When a toy quadcopter flies into a flat wall, this part must touch before the blades do, for walls square to the arm or turned up to 45 degrees either way. The origin is the rotor's axis, x outward, z from the floor; the blades sweep a radius of 84.5 mm, lowest at z = 36.7 about 30 mm out and about 43 at the tips, and the part may reach 110 mm from the axis. It fixes to a round pod of 17 mm radius through an opening 2.2 mm high on z = 15, 40 degrees to each side of x, where a 3.1 mm boss comes down at x = 15.6 and a cover clamps from below. It should take 3 N at its outermost point in any direction and spring back from knocks; 400,000 a year, as light as possible.

A loop does the job with the least plastic: two struts spread at 25 degrees to x and join in a bow that reaches 101 mm. For a wall at 45 degrees the rounded corner stands 91 mm from the axis, 6.6 mm beyond the blade tips.

The struts start low under the blades, and the bar rises outward so that the middle of the bow lies just below the height of the tips. The bar tapers from 5.2 x 5.7 mm at the pod to 4.6 x 3.2 mm at the bow. A groove underneath keeps its middle near 1 mm thick, so most of it cools quickly in the mould. For the first 11 mm from the pod the groove is filled and the middle is 3 to 4 mm thick; these two roots cool last and set the time in the mould.

Polypropylene bends and recovers where a stiffer plastic would crack. A 2.2 mm tongue with a hole for the boss enters the pod. With 3 N at a lever of 85 mm it sees 255 / 16.5 = 15 MPa, about half of what the material bears.

The part in CadQuery (millimetres):

```python
"""Guard."""

import math
import cadquery as cq

SEAM = 15  # height of the seam of body and arms
GAP = 0.1  # between mouldings that nest
SMALL = dict(d=1.4, length=5, head=2.7, high=1.16, pilot=1.1, clear=1.6, well=3.1, boss=3.2)
POD_R = 17
DOME_Z = 28
GUARD_SCREW_X = 15.6
GUARD_REACH, BOW_R, GUARD_CORNER_R = 98.5, 100, 15.5
STRUT_ANGLE, STRUT_OFFSET = 25, 4.1  # the struts' lines cross x = 0 at this y
GUARD_Z, RISE_X, RISE_R = 17.2, 27, 118
BAR_ROOT, BAR_BOW = (5.2, 1.8, 3.9), (4.6, 1.5, 1.7)  # width, and height above and below its widest line
BAND_R, BAND_ANGLE, BAND_H = 19.6, 42, 2.8
TONGUE_X0, TONGUE_T, TONGUE_ANGLE = 11, 2.2, 40


def tan(degrees):
    return math.tan(math.radians(degrees))


def polar(r, degrees, at=(0, 0)):
    return at[0] + r * math.cos(math.radians(degrees)), at[1] + r * math.sin(math.radians(degrees))


def guard_z(x):
    return GUARD_Z + RISE_R - math.sqrt(RISE_R**2 - max(x - RISE_X, 0) ** 2)


def guard_path():
    """The middle of the bar in plan, from one root to the other."""
    start = POD_R - 4
    start_y = STRUT_OFFSET + start * tan(STRUT_ANGLE)
    bow = (GUARD_REACH - BOW_R, 0)
    # the corner's centre, seen from the bow's centre
    reach = BOW_R - GUARD_CORNER_R
    aside = (STRUT_OFFSET + bow[0] * tan(STRUT_ANGLE)) * math.cos(math.radians(STRUT_ANGLE)) - GUARD_CORNER_R
    angle = STRUT_ANGLE + math.degrees(math.asin(aside / reach))
    corner = polar(reach, angle, bow)
    bow_end = polar(BOW_R, angle, bow)
    corner_mid = polar(GUARD_CORNER_R, (angle + STRUT_ANGLE + 90) / 2, corner)
    strut_end = polar(GUARD_CORNER_R, STRUT_ANGLE + 90, corner)
    return (
        cq.Workplane("XY")
        .moveTo(start, -start_y)
        .lineTo(strut_end[0], -strut_end[1])
        .threePointArc((corner_mid[0], -corner_mid[1]), (bow_end[0], -bow_end[1]))
        .threePointArc((GUARD_REACH, 0), bow_end)
        .threePointArc(corner_mid, strut_end)
        .lineTo(start, start_y)
        .wire()
        .val()
    )


def bar_section(path, t):
    """An upright section of the bar: rounded, and grooved underneath."""
    middle, ahead = path.positionAt(t), path.tangentAt(t)
    share = (middle.x / GUARD_REACH) ** 2
    width, high, deep = (root + (bow - root) * share for root, bow in zip(BAR_ROOT, BAR_BOW))
    half = [(0.36, 0.1), (0.51, -0.25), (0.58, -0.7), (0.75, -1), (0.91, -0.7), (0.97, -0.35), (1, 0), (0.93, 0.55), (0.58, 0.94)]
    shape = [(0, 0.35), *half, (0, 1), *[(-u, v) for u, v in half[::-1]]]
    across = cq.Vector(-ahead.y, ahead.x, 0)
    points = [
        middle + across * (width / 2 * u) + cq.Vector(0, 0, guard_z(middle.x) + v * (high if v > 0 else deep))
        for u, v in shape
    ]
    edge = cq.Edge.makeSpline(points, periodic=True, parameters=list(range(len(points) + 1)))
    return cq.Wire.assembleEdges([edge])


path, count = guard_path(), 40
bar = cq.Solid.makeLoft([bar_section(path, k / count) for k in range(count + 1)])

root = (
    cq.Workplane("XY", origin=(0, 0, GUARD_Z - BAND_H / 2))
    .moveTo(*polar(POD_R - 2, -BAND_ANGLE))
    .lineTo(*polar(BAND_R, -BAND_ANGLE))
    .threePointArc((BAND_R, 0), polar(BAND_R, BAND_ANGLE))
    .lineTo(*polar(POD_R - 2, BAND_ANGLE))
    .threePointArc((POD_R - 2, 0), polar(POD_R - 2, -BAND_ANGLE))
    .close()
    .extrude(BAND_H)
)
for side in (1, -1):
    strut = (
        cq.Workplane("XY")
        .box(14, BAR_ROOT[0] - 1.6, BAND_H)
        .rotate((0, 0, 0), (0, 0, 1), side * STRUT_ANGLE)
        .translate((POD_R, side * (STRUT_OFFSET + POD_R * tan(STRUT_ANGLE)), GUARD_Z))
    )
    root = root.union(strut)
root = (
    root.edges("|Z")
    .filter(lambda e: abs(math.hypot(e.Center().x, e.Center().y) - BAND_R) < 0.01 and 1 < abs(e.Center().y) < 11)
    .fillet(4)
)

# the tongue that the pod's halves clamp
tongue = (
    cq.Workplane("XY", origin=(0, 0, SEAM))
    .moveTo(TONGUE_X0, -TONGUE_X0 * tan(TONGUE_ANGLE))
    .lineTo(*polar(BAND_R, -TONGUE_ANGLE))
    .threePointArc((BAND_R, 0), polar(BAND_R, TONGUE_ANGLE))
    .lineTo(TONGUE_X0, TONGUE_X0 * tan(TONGUE_ANGLE))
    .close()
    .extrude(TONGUE_T)
)

pod = cq.Workplane("XY").circle(POD_R + GAP).extrude(DOME_Z)
boss = (  # for the arm's boss
    cq.Workplane("XY", origin=(GUARD_SCREW_X, 0, SEAM))
    .circle((SMALL["boss"] + GAP) / 2)
    .extrude(DOME_Z - SEAM)
)

guard = cq.Workplane(obj=bar).union(root).cut(pod).union(tongue).cut(boss)

result = guard
```
